Design the anticlockwise blade of a folding two-blade propeller, 1,092 mm across, for a spraying drone: 160 N of lift and about 7.5 kN of pull per blade at 4,000 rpm. It pivots 35 mm from the rotor's axis on a bush of 12 mm outside diameter, between two 26 mm washers that stand 10 mm apart, and swings at least 90° each way past a wall 16 mm inboard of the pivot, which reaches only 16 mm to each side of the line from the rotor's axis to the pivot. The bush sits in a 4 mm aluminium tang centred in that gap: 13 mm in radius round the pivot, narrowing to a 10 mm radius centred 50 mm out, with eight 5 mm holes in pairs, ±4.5 mm from the middle line, at 19, 29, 39 and 49 mm out. Make 4,000 a year, to stand sun and grit.

At 4,000 a year a moulded blade is far cheaper than a laid-up one, but plastic alone should not hang 7.5 kN on a bolt. So PA6-GF30 is injected round the tang and fills its eight holes. Each plug shears on two faces, which makes 7,500 / (16 x 19.6) = 24 MPa.

The eye is 10 mm thick and 15 mm in radius, which clears the wall by 1 mm as it swings. A 14 mm window keeps nylon away from the bush and lets the mould grip the tang.

From the neck the blade widens to 75 mm at 100 mm from the pivot, pitched 15°. It then narrows to 39 mm and 5° near the rounded tip, 511 mm out. It stays about 6 mm thick past mid-span, and beyond the neck each section is thickest toward the nose. Stiffness and forward mass keep it from twisting and fluttering. The taper toward the trailing edge is limited and the edge left blunt, so that the mould fills.

CAD program (CadQuery, mm):

```python
"""Blade CCW."""

import math
import cadquery as cq

PROP_D = 1092
PIVOT_X = 35
EYE_R = 15
EYE_T = 10
BLADE_ROWS = [(12, 14.8, -14.8, 9.4, 0), (24, 15, -15, 9, 0), (50, 18, -23, 7.2, 0), (63, 20.5, -32, 5.9, 3.5), (76, 23, -41, 5.5, 7), (100, 26, -49, 5.6, 15), (140, 26, -47, 5.6, 13.5),
              (295, 24, -36, 5.5, 8), (440, 21, -25, 4.6, 5.5), (500, 19, -20, 3.2, 5)]
FOIL_TAPER = (0.6, 1.35)  # a section's gain in thickness at the nose, and its loss over the chord: its mass lies forward
FOIL_LEAST = 1.5  # the taper ends at this thickness, so that the trailing edge fills
TANG_T, TANG_R, TANG_TIP = 4, 13, (50, 10)  # its tip: place and radius
TANG_KEY, TANG_KEYS = 5, [(x, y) for x in (19, 29, 39, 49) for y in (4.5, -4.5)]  # holes that the nylon fills
EYE_WINDOW = 14  # the mould grips the tang in the windows


def sin(degrees):
    return math.sin(math.radians(degrees))


def cos(degrees):
    return math.cos(math.radians(degrees))


def tan(degrees):
    return math.tan(math.radians(degrees))


def blade_row(x):
    """Leading edge, trailing edge, thickness and pitch between the rows; the tip's corners are rounded."""
    a, b = next(((a, b) for a, b in zip(BLADE_ROWS, BLADE_ROWS[1:]) if x <= b[0]), BLADE_ROWS[-2:])
    lead, trail, thick, pitch = (u + (v - u) * (x - a[0]) / (b[0] - a[0]) for u, v in zip(a[1:], b[1:]))
    past, tip = max(x - BLADE_ROWS[-1][0], 0), BLADE_TIP - BLADE_ROWS[-1][0] + 0.5
    narrow = tip - math.sqrt(tip * tip - past * past)
    return lead - narrow, trail + narrow, thick, pitch


BLADE_TIP = PROP_D / 2 - PIVOT_X
BLADE_STATIONS = [12, 18, 26, 38, 50, 63, 76, 88, 100, 118, 140, 175, 215, 255, 295, 340, 390, 440, 470, 490, 500, 505, 509, BLADE_TIP]


def aerofoil(x):
    """A cambered section with blunt edges, round in the neck; the leading edge lies toward +y."""
    lead, trail, thick, pitch = blade_row(x)
    foil = min(pitch / BLADE_ROWS[-1][-1], 1)

    def point(turn, side):
        back = (1 - cos(turn)) / 2
        tapered = max(thick * (1 + foil * (FOIL_TAPER[0] - FOIL_TAPER[1] * back)), FOIL_LEAST)
        y, half = lead + (trail - lead) * back, tapered / 2 * sin(turn) ** 0.8
        return cq.Vector(x, y, y * tan(pitch) + foil * 0.1 * (lead - trail) * (back * (1 - back) - 0.23) + side * half)

    turns = (0.001, 16, 36, 62, 90, 118, 144, 164, 179.999)
    edges = []
    for side in (1, -1):
        points = [point(turn, side if 0 < k < len(turns) - 1 else 0) for k, turn in enumerate(turns)]
        way = side * thick / 2
        tangents = [cq.Vector(0, -thick / 20, way * 1.2), cq.Vector(0, -thick / 20, -way * 0.6)]
        edges.append(cq.Edge.makeSpline(points, tangents=tangents, parameters=[k / 2 for k in range(len(turns))], scale=False))
    return cq.Wire.assembleEdges(edges)


def make_blade_tang():
    tip, r = TANG_TIP
    turn = math.degrees(math.acos((TANG_R - r) / tip))
    return (
        cq.Workplane("XY")
        .moveTo(TANG_R * cos(turn), TANG_R * sin(turn))
        .threePointArc((-TANG_R, 0), (TANG_R * cos(turn), -TANG_R * sin(turn)))
        .lineTo(tip + r * cos(turn), -r * sin(turn))
        .threePointArc((tip + r, 0), (tip + r * cos(turn), r * sin(turn)))
        .close()
        .pushPoints(TANG_KEYS)
        .circle(TANG_KEY / 2)
        .extrude(TANG_T / 2, both=True)
    )


def make_blade_eye():
    return (
        cq.Workplane("XY")
        .moveTo(EYE_R + 2, -EYE_R)
        .lineTo(EYE_R + 2, EYE_R)
        .lineTo(0, EYE_R)
        .threePointArc((-EYE_R, 0), (0, -EYE_R))
        .close()
        .extrude(EYE_T / 2, taper=1)
        .mirror("XY", union=True)
    )


def make_blade():
    window = cq.Workplane("XY").circle(EYE_WINDOW / 2).extrude(EYE_T, both=True)
    return (
        cq.Workplane(obj=cq.Solid.makeLoft([aerofoil(x) for x in BLADE_STATIONS]))
        .union(make_blade_eye())
        .cut(window)
        .cut(make_blade_tang())
    )


result = make_blade()
```
